- Sits on one of three servo motors packed behind a robot's elbow and drives the tool's twist. 1,200 a year.
- All distances run from the motor's mounting face along its shaft.
- Shaft: 22 mm, shoulder at 8 mm, end at 58 mm, 6 mm key that needs 2.8 mm above the shaft. M8 end screw with a 32 mm washer.
- Driven wheel: 50 teeth, module 2, 20°, from 24 to 38 mm, centre distance 90 mm.
- A neighbouring wheel on the driven wheel's axis, 104 mm across, starts at 42 mm and must not be touched.
- The motor is withdrawn with the pinion on it, through an 88 mm bore.
- 29 N m at peak, reversing, 3,200 rpm, greased.

Crowding decides this gear. A centre distance of 90 mm and a 50-tooth wheel give 40 teeth and an 84 mm tip circle, which passes the 88 mm bore with 2 mm all round.

That tip circle overlaps the neighbouring wheel when seen from the end: 42 + 52 = 94 mm, against 90 mm between axes. So the toothed rim must stop before 42 mm. It runs from 23 to 39 mm, which covers the driven wheel by 1 mm on each side and keeps 3 mm from the neighbour. Past the rim only a 37 mm hub goes on, 19.5 mm clear of that wheel.

The hub bears on the shaft's shoulder and ends at 60 mm, 2 mm beyond the shaft, so the end washer clamps it.

Tooth load is small, 29 / 0.040 = 725 N. The 16MnCr5 is case hardened for wear at 3,200 rpm, after turning, hobbing and broaching.

The part in build123d (millimetres):

```python
"""J6 pinion."""

import math
from collections import namedtuple
from build123d import *

LEAD = 0.5  # lead-in chamfer
SEAL_RAMP = 20  # degrees of the lead-in to a lip seal's track, DIN 3760
KEY_W = 5
KEY_ROOM = 2.3
BACKLASH = 0.04  # off the thickness of every tooth, so twice that in a mesh


def along_z(x=0, y=0):
    return Plane((x, y, 0), (1, 0, 0), (0, 0, 1))


Z = along_z()


def polar(radius, angles):
    return [(radius * math.cos(math.radians(a)), radius * math.sin(math.radians(a))) for a in angles]


def ring(radius, count):
    """A bolt circle that leaves the first axis free for a dowel."""
    return polar(radius, [(k + 0.5) * 360 / count for k in range(count)])


def corners(u, v, *radius, about=(0, 0)):
    return [(about[0] + a * u, about[1] + b * v, *radius) for a, b in ((1, 1), (-1, 1), (-1, -1), (1, -1))]


def outline(points, plane=Z):
    """A face through corners (u, v) or rounded corners (u, v, radius)."""
    spots, ends, edges = [Vector(p[0], p[1]) for p in points], [], []
    for k, corner in enumerate(spots):
        if len(points[k]) < 3:
            ends.append([corner])
            continue
        a, b = (spots[k - 1] - corner).normalized(), (spots[(k + 1) % len(spots)] - corner).normalized()
        half, radius = math.acos(a.dot(b)) / 2, points[k][2]
        crown = corner + (a + b).normalized() * (radius / math.sin(half) - radius)
        ends.append([corner + a * (radius / math.tan(half)), crown, corner + b * (radius / math.tan(half))])
    for k, end in enumerate(ends):
        if (ends[k - 1][-1] - end[0]).length > 1e-6:
            edges.append(Edge.make_line(ends[k - 1][-1], end[0]))
        if len(end) == 3:
            edges.append(Edge.make_three_point_arc(*end))
    return plane * Face(Wire(edges))


def turn(profile, axis=Z, mode=Mode.ADD):
    """Revolves a profile of (radius, height) about an axis."""
    sketch = outline(profile, Plane(axis.origin, axis.x_dir, -axis.y_dir))
    return revolve(sketch, Axis(axis.origin, axis.z_dir), mode=mode)


def disc(d, low, high, axis=Z, mode=Mode.ADD, bore=0):
    return turn([(bore / 2, low), (d / 2, low), (d / 2, high), (bore / 2, high)], axis, mode)


def slab(points, axis, start, end, edge=0, draft=0, both=False, mode=Mode.ADD):
    """Extrudes an outline from start to end, with draft, and rounds the far edge or both."""
    way = axis.z_dir * math.copysign(1, end - start)
    sketch = outline(points, axis.offset(start))
    sketch = sketch if sketch.normal_at().dot(way) > 0 else outline(points[::-1], axis.offset(start))
    solid = extrude(sketch, abs(end - start), taper=draft, mode=Mode.PRIVATE).solid()
    if edge:
        faces = solid.faces().sort_by(Axis((0, 0, 0), way))
        solid = solid.fillet(edge, [*faces[-1].edges(), *(faces[0].edges() if both else ())])
    return add(solid, mode=mode)


Round = namedtuple("Round", "start outside inside grooves reliefs ramps", defaults=((), (), (), ()))


def contour(start, steps, way, ramps=()):
    """(radius, height) along steps, outside (way 1) or inside (way -1), with every standing edge chamfered."""
    points, low = [], start
    for k, (d, high) in enumerate(steps):
        for other, z, toward in ((k - 1, low, 1), (k + 1, high, -1)):
            stands = d and (not 0 <= other < len(steps) or way * (d - steps[other][0]) > 2 * LEAD)
            if stands and z in ramps:
                points.append((d / 2, z + toward * (d - steps[other][0]) / 2 / math.tan(math.radians(SEAL_RAMP))))
            else:
                points += [(d / 2 - way * LEAD, z), (d / 2, z + toward * LEAD)][::toward] if stands else [(d / 2, z)]
        low = high
    return points


def lathe(shape):
    inside = shape.inside or [(0, shape.outside[-1][1])]
    turn(contour(shape.start, shape.outside, 1, shape.ramps) + contour(shape.start, inside, -1)[::-1])
    for d, low, high in shape.grooves:
        disc(next(step for step, to in shape.outside if to > low) + 0.2, low, high, mode=Mode.SUBTRACT, bore=d)
    for relief in shape.reliefs:
        disc(*relief, mode=Mode.SUBTRACT)


def hub_keyway(shape, width=KEY_W, room=KEY_ROOM):
    """A keyway broached through a hub's narrowest bore, on its +X side."""
    reach = min(d for d, _ in shape.inside) / 2 + room
    slab(corners(reach / 2, width / 2, about=(reach / 2, 0)), Z, shape.start - 20, shape.outside[-1][1], mode=Mode.SUBTRACT)


Spur = namedtuple("Spur", "module teeth low high")


def tip(gear):
    return gear.module * (gear.teeth + 2)


def half_gap(module, teeth, radius):
    """Half the angle between two 20 degree involute teeth at a radius."""
    angle = math.radians(20)
    there = math.acos(min(1, module * teeth / 2 * math.cos(angle) / radius))
    return (math.pi / 2 + BACKLASH / module) / teeth + math.tan(there) - there - math.tan(angle) + angle


def spur_teeth(gear):
    module, pitch_r = gear.module, gear.module * gear.teeth / 2
    radii = [pitch_r + module * k for k in (-1.25, -0.9, -0.5, 0, 0.5, 1.1)]
    angles = [half_gap(module, gear.teeth, r) for r in radii]
    flank = [Vector(r * math.cos(a), r * math.sin(a), gear.low) for r, a in zip(radii, angles)]
    flank[0] -= Vector(0, 0.1 * module)  # root fillet
    other = [Vector(p.X, -p.Y, p.Z) for p in flank]
    lines = [(flank[-1], other[-1]), (other[1], other[0]), (other[0], flank[0]), (flank[0], flank[1])]
    gap = Face(Wire([Edge.make_spline(flank[1:]), Edge.make_spline(other[1:]), *(Edge.make_line(*line) for line in lines)]))
    gap = extrude(gap, gear.high - gear.low, dir=(0, 0, 1), mode=Mode.PRIVATE)
    with PolarLocations(0, gear.teeth, start_angle=180 / gear.teeth):
        add(gap, mode=Mode.SUBTRACT)


Plug = namedtuple("Plug", "d grip length knee outlet amps")  # an angled one turns at knee, and ends at outlet
M40 = Plug(40, 23, 72, 48, 55, 75)
Motor = namedtuple("Motor", "name rating kilos plug side flange pilot bolts screw shaft collar reach key key_room stator brake length")
SMALL = Motor("Wrist", "1.8 kW, 11.5 N m, 29 N m peak", (5.2, 2.4, 2, 0.6), M40, 130, 13, 110, ring(72.5, 4), 8, 22, 8, 58, 6, 2.8, 115, 155, 195)


def pinion_blank(gear, m):
    """A motor's pinion, measured from the motor's face."""
    steps = [(m.shaft + 15, gear.low), (tip(gear), gear.high)] + [(m.shaft + 15, m.reach + 2)] * (gear.high < m.reach)
    return Round(m.collar, steps, [(m.shaft, steps[-1][1])])


PLATE_BACK = 128
WHEEL_TEETH = {"J4": Spur(2, 50, 188, 202), "J5": Spur(2, 50, 170, 184), "J6": Spur(2, 50, 152, 166)}
PINION_TEETH = {axis: Spur(2, 40, g.low - PLATE_BACK - 1, g.high - PLATE_BACK + 1) for axis, g in WHEEL_TEETH.items()}
gear = PINION_TEETH["J6"]
m = SMALL

with BuildPart() as part:
    lathe(pinion_blank(gear, m))
    spur_teeth(gear)
    hub_keyway(pinion_blank(gear, m), m.key, m.key_room)

result = part.part
```
